- Shields the scale and read head on one side of a linear stage from knocks and falling objects.
- Datum: mid-length of the base; y outward from its side face; z from its underside.
- The base is 548 mm long. A groove at z 13.5 takes M3 nuts at any place along it.
- The read head and its lead sweep from x −124 to 200. The head reaches y 16.3 between z 45.5 and 59, and its screw heads reach z 65.
- The lead and the carriage's fittings rise above that within y 9, and must pass freely. Above z 73 the lead reaches y 11.
- A hand may lean on the upper edge with 50 N.
- Clean, dry room; 200 a year.

A long cover with a constant profile suits bent sheet: 304 stainless, 1.52 mm thick, cut by laser and bent three times, with no coating needed.

The foot lies on the base from z 7 to 23. The sheet then steps out, so its wall's inner face is at y 19.5, 3.2 mm clear of the head. The wall rises to z 70, and a lip turns back to y 10. The lip covers the outer part of the head from above and leaves the slot through which the lead and fittings rise. Its underside is 3.5 mm above the head's screws.

At 480 mm the guard covers the whole sweep with 40 mm to spare. Four screws at 140 mm pitch hold it. With 50 N on the edge, carried over one pitch, the screw row sees 50 × 56.5/(136.6 × 1.52²/6) = 54 MPa.

The model, in OpenSCAD:

```openscad
// Upper guard.

$fn = 96;

guard_l = 480;
guard_screws = 4;
CLEAR_3 = 3.4;
SLOT_Z = 13.5;
SHEET = 1.52;
CORNER_R = 1.5;
GUARD_FOOT = 7;
GUARD_STEP = 23;
GUARD_TOP = 70;
GUARD_OUT = 21;
GUARD_LIP = 11;
GUARD_PITCH = 140;

m = SHEET / 2;
eps = 0.01;

function row(pitch, count) = [for (i = [0 : count - 1]) (i - (count - 1) / 2) * pitch];
function reversed(list) = [for (i = [len(list) - 1 : -1 : 0]) list[i]];
function way(a, b) = (b - a) / norm(b - a);
function left(v) = [-v.y, v.x];

// One face of the sheet: the middle line moved left by shift, with its square corners bent to radius.
function face(points, shift, radius) =
    let (last = len(points) - 1, steps = $fn / 4)
    concat(
        [points[0] + shift * left(way(points[0], points[1]))],
        [for (i = [1 : last - 1])
            let (
                into = way(points[i - 1], points[i]),
                out = way(points[i], points[i + 1]),
                centre = points[i] + radius * (out - into),
                r = radius - shift * cross(into, out)
            )
            for (k = [0 : steps])
                let (a = 90 * k / steps)
                centre + r * (sin(a) * into - cos(a) * out)],
        [points[last] + shift * left(way(points[last - 1], points[last]))]
    );

// Sheet bent along the middle line through points, centred on the YZ plane.
module folded(points, length, thickness = SHEET) {
    rotate([90, 0, 90])
        linear_extrude(length, center = true)
            polygon(concat(
                face(points, thickness / 2, 1.5 * thickness),
                reversed(face(points, -thickness / 2, 1.5 * thickness))
            ));
}

// Cutter that rounds a sheet corner at the origin, with the sheet towards +x and +y.
module corner() {
    linear_extrude(SHEET + 2 * eps, center = true)
        difference() {
            translate([-eps, -eps])
                square(CORNER_R + eps);
            translate([CORNER_R, CORNER_R])
                circle(CORNER_R);
        }
}

difference() {
    folded([
        [m, GUARD_FOOT],
        [m, GUARD_STEP],
        [GUARD_OUT - m, GUARD_STEP],
        [GUARD_OUT - m, GUARD_TOP - m],
        [GUARD_OUT - GUARD_LIP, GUARD_TOP - m]
    ], guard_l);

    // rounded corners of the free ends
    for (side = [0, 1])
        mirror([side, 0, 0]) {
            translate([-guard_l / 2, m, GUARD_FOOT])
                rotate([90, 0, 0])
                    corner();
            translate([-guard_l / 2, GUARD_OUT - GUARD_LIP, GUARD_TOP - m])
                corner();
        }

    // screw holes
    for (x = row(GUARD_PITCH, guard_screws))
        translate([x, -eps, SLOT_Z])
            rotate([-90, 0, 0])
                cylinder(d = CLEAR_3, h = SHEET + 2 * eps);
}
```
